Two people carry a 31 kg soccer robot, one at each side, and this part is what each of them holds, with 165 N straight up. It spans two struts, each 25 mm wide with one M5 thread in its outer face. The threads are 280 mm above the floor, 355 mm apart, and 177.5 mm out from the robot's centre. Each strut's face is turned 45° away from the side in plan and leans inward by 25°. The part must stay within 240 mm of the centre and below 332 mm, where a cover begins. A laptop's tray reaches 159 mm out from the centre, and a hand must fit between. We make six a year.

One strip of 5 mm 5052, laser cut and bent twice, reaches from strut to strut without welding. The folds, about 42° each, turn its ends flat onto the struts' faces.

The grip stands 227 mm out, inside the 240 mm limit, which leaves about 60 mm to the laptop's tray for the hand. It arches up from the screws, and its top edge is near 317 mm, under the cover.

The strip is 16 mm wide and stands nearly on edge. Taken as a beam of 355 mm, it sees 165 x 355 / 4 = 14.6 N m. It leans by 18°, so part of this bends it the weak way: about 65 + 69 = 134 MPa, against some 190 at yield. The grip stands further out than the screws and so twists the ends as well, which a load test must cover.

Each end is rounded about a 5.5 mm hole for one M5 screw. The edges are buffed round for the hand before painting.

CAD program (build123d, mm):

```python
"""Handle, drawn with x along the grip, y up its outer face, which leans in by 18 degrees, and z in toward the robot.

The origin is the middle of that face, 227 mm out from the robot's centre and 309 mm above the floor.
"""

from collections import namedtuple
from math import acos, atan, cos, degrees, radians, sin, sqrt, tan
from build123d import *

HANDS = (1, -1)
CORNERS = (45, 135, 225, 315)  # front left, rear left, rear right, front right
CLEAR = {2: 2.4, 3: 3.4, 4: 4.5, 5: 5.5, 6: 6.6, 8: 9.0}
DECK_TOP = 235
STRUT_LEAN = 25
STRUT_R = 272
HANDLE_T, HANDLE_W, HANDLE_END_Z, HANDLE_TOP_Z, HANDLE_REACH = 5, 16, 280, 307, 78


def up_strut(z):
    """The distance up a strut's outer face to the height z."""
    return (z - DECK_TOP) / cos(radians(STRUT_LEAN))


Bend = namedtuple("Bend", "start end angle radius")


def k_factor(radius, t):
    return 0.38 if radius <= t else 0.43 if radius <= 3 * t else 0.5


def allowance(angle, radius, t):
    return radians(angle) * (radius + k_factor(radius, t) * t)


def setback(angle, radius, t):
    """From a bend's outer corner back to where the sheet is still flat."""
    return (radius + t) * tan(radians(angle) / 2)


def deduction(angle, radius, t):
    """How much shorter the blank is than the two outer faces of a bend."""
    return 2 * setback(angle, radius, t) - allowance(angle, radius, t)


def folded(blank, t, bends, base=(0, 0)):
    """A sheet of thickness t over the blank, folded upward on the bend lines. The face at base stays on z = 0."""
    sheet, zones = blank.faces()[0], []
    for bend in bends:
        a, b = Vector(bend.start), Vector(bend.end)
        across = (b - a).normalized().cross(Vector(0, 0, 1)) * allowance(bend.angle, bend.radius, t) / 2
        zones.append(Face(Wire.make_polygon([a - across, b - across, b + across, a + across])))
    flats = list(Compound([sheet]).cut(*zones).faces())
    first = min(flats, key=lambda flat: flat.distance_to(Vector(base)))
    todo, solids, waiting = [(first, Location())], [], list(zip(bends, zones))
    flats.remove(first)
    while todo:
        flat, place = todo.pop()
        solids.append(Solid.extrude(flat, (0, 0, t)).moved(place))
        for bend, zone in [pair for pair in waiting if flat.distance_to(pair[1]) < 1e-4]:
            waiting.remove((bend, zone))
            a, b, width = Vector(bend.start), Vector(bend.end), allowance(bend.angle, bend.radius, t)
            out = (b - a).normalized().cross(Vector(0, 0, 1))
            side = Edge.make_line(a - out * width / 2, b - out * width / 2)
            out = out if flat.distance_to(side) < 1e-4 else -out
            along = out.cross(Vector(0, 0, 1))
            axis = Axis(a - out * width / 2 + Vector(0, 0, t + bend.radius), along)

            def turn(share):
                return Pos(axis.position) * Location((0, 0, 0), along, bend.angle * share) * Pos(-axis.position - out * width * share)

            for strip in Compound([sheet]).intersect(zone).faces():
                cuts = []
                for share in (0, 0.25, 0.5, 0.75, 1):
                    shift = out * width * (share - 0.5)
                    line = strip.intersect(Edge.make_line(a + shift, b + shift)).vertices()
                    ends = sorted((Vector(v) for v in line), key=along.dot)
                    cuts.append((share, ends[0], ends[-1]))
                walls = [Wire.make_polygon([p, q, q + Vector(0, 0, t), p + Vector(0, 0, t)]).moved(turn(share)) for share, p, q in cuts]
                square = all(abs(along.dot(p - cuts[0][1])) + abs(along.dot(q - cuts[0][2])) < 1e-4 for _, p, q in cuts)
                solids.append((Solid.revolve(Face(walls[0]), bend.angle, axis) if square else Solid.make_loft(walls)).moved(place))
            for child in [other for other in flats if other.distance_to(zone) < 1e-4]:
                flats.remove(child)
                todo.append((child, place * turn(1)))
    return solids[0].fuse(*solids[1:], tol=1e-4)


def polar(r, angle):
    return r * cos(radians(angle)), r * sin(radians(angle))


def frame(origin, x_dir, z_dir):
    return Plane(origin, x_dir, z_dir).location


STRUTS = [Rot(0, 0, a) * frame((STRUT_R, 0, DECK_TOP), (0, 1, 0), (cos(radians(STRUT_LEAN)), 0, sin(radians(STRUT_LEAN)))) for a in CORNERS]
PANEL_LEAN = degrees(atan(tan(radians(STRUT_LEAN)) / sqrt(2)))
PANEL_EDGE = degrees(atan(sin(radians(PANEL_LEAN))))
PANEL_FOLD = degrees(acos(cos(radians(STRUT_LEAN)) * cos(radians(PANEL_LEAN)) / sqrt(2) + sin(radians(STRUT_LEAN)) * sin(radians(PANEL_LEAN))))


class Span:
    """A sheet across two struts, folded onto both at reach from their middles. It is worked out at the robot's front, as the struts stand alike on all four sides. Its origin is level with the point that lies up the fold by "start"."""

    def __init__(self, t, reach, start, lift=0):
        self.t, self.reach, self.start = t, reach, start
        corner = (STRUTS[3] * Pos(reach, start, lift + t)).position
        self.half = -corner.Y
        self.place = frame((corner.X, 0, corner.Z), (0, -1, 0), (-cos(radians(PANEL_LEAN)), 0, -sin(radians(PANEL_LEAN))))

    def flat(self, across, up):
        """Where a point of the strut's face lies in the blank."""
        out, rise = self.reach - across - deduction(PANEL_FOLD, self.t, self.t), up - self.start
        c, s = polar(1, PANEL_EDGE)
        return self.half + out * c - rise * s, out * s + rise * c

    def bends(self, low, high):
        middle = self.reach - deduction(PANEL_FOLD, self.t, self.t) / 2
        a, b = self.flat(middle, low), self.flat(middle, high)
        return [Bend((i * a[0], a[1]), (i * b[0], b[1]), PANEL_FOLD, self.t) for i in HANDS]


HANDLE = Span(HANDLE_T, HANDLE_REACH, up_strut(HANDLE_TOP_Z))
Sheet = namedtuple("Sheet", "blank t bends base", defaults=[(0, 0)])


def handle_sheet():
    end = HANDLE.flat(0, up_strut(HANDLE_END_Z))
    knee = (HANDLE.half, 0)
    with BuildSketch() as blank:
        with BuildLine(mode=Mode.PRIVATE) as path:
            FilletPolyline((-end[0], end[1]), (-knee[0], 0), knee, end, radius=60)
        SlotArc(path.wire(), HANDLE_W)
        with Locations(end, (-end[0], end[1])):
            Circle(CLEAR[5] / 2, mode=Mode.SUBTRACT)
    return Sheet(blank.sketch, HANDLE_T, HANDLE.bends(HANDLE.start - HANDLE_W, HANDLE.start + HANDLE_W))


sheet = handle_sheet()

with BuildPart() as piece:
    add(folded(*sheet))

result = piece.part
```
